- Presses the back of a pool robot's toothed track down beside its drive pulley. Make 20,000 a year.
- Datum: inner end face of the space on the journal.
- Journal: stainless steel, 16 mm across and 24 mm long between two faces, the outer one 20 mm across.
- Track: 21 mm wide, from 0.5 to 21.5 mm along the journal. Its back carries lugs every 10 mm, 4.4 mm above the pitch line. It turns through about 57° here and must not wander outward.
- Pull: 80 N at rest, up to 155 N at the motor's peak, so 2 x 155 x sin 28.5° = about 150 N on the journal.
- Track speed: 0.21 m/s, both ways.
- Room: 20 mm round the axis.
- Always wet with chlorinated water and grit; no grease.

With no grease allowed, the wheel has to run wet on stainless steel. Acetal does that without a separate bush, and it moulds to size.

The bore is 16.24 mm, so there is 0.24 mm of play for water and fine grit. Only the middle 3 mm is parallel; from there the bore opens by 0.1 mm a side to both ends. The flares give the core pins their draft and let the wheel settle square to the track. The land starts at 150 / (16 x 3) = 3 MPa at peak. As it wears, the flares begin to carry too.

The running surface is 24 mm across, which leaves a wall of 3.9 mm round the journal. The lugs run on it, and the 57° bend always keeps at least one in contact.

A flange, 32 mm across and 1.9 mm thick, stands at the outer end and reaches down beside the track's edge, so the track cannot walk off. The wheel is 23.4 mm long, which leaves 0.6 mm of end play.

The model, in build123d:

```python
"""Guide wheel. It presses the track down beside the drive pulley; z = 0 is its inner end."""

from build123d import *

WALL = 3
GAP = 0.3
TRACK_X, TRACK_WIDE = 175.5, 21
GUIDE_R = 12
PEG_D = 16
COLLAR_X = 199
PLATE_SEAT_X = 175
GUIDE_LONG = COLLAR_X - PLATE_SEAT_X - 2 * GAP

flange, bore, land = TRACK_X + TRACK_WIDE - PLATE_SEAT_X, PEG_D / 2 + 0.12, (GUIDE_LONG - WALL) / 2
with BuildPart() as guide:
    with BuildSketch(Plane.XZ):
        with BuildLine():
            Polyline((bore + 0.1, 0), (GUIDE_R - 0.2, 0), (GUIDE_R + 0.05, flange - 0.2), (GUIDE_R + 4, flange), (GUIDE_R + 4, GUIDE_LONG),
                     (bore + 0.1, GUIDE_LONG), (bore, land + WALL), (bore, land), close=True)
        make_face()
    revolve(axis=Axis.Z)

result = guide.part
```
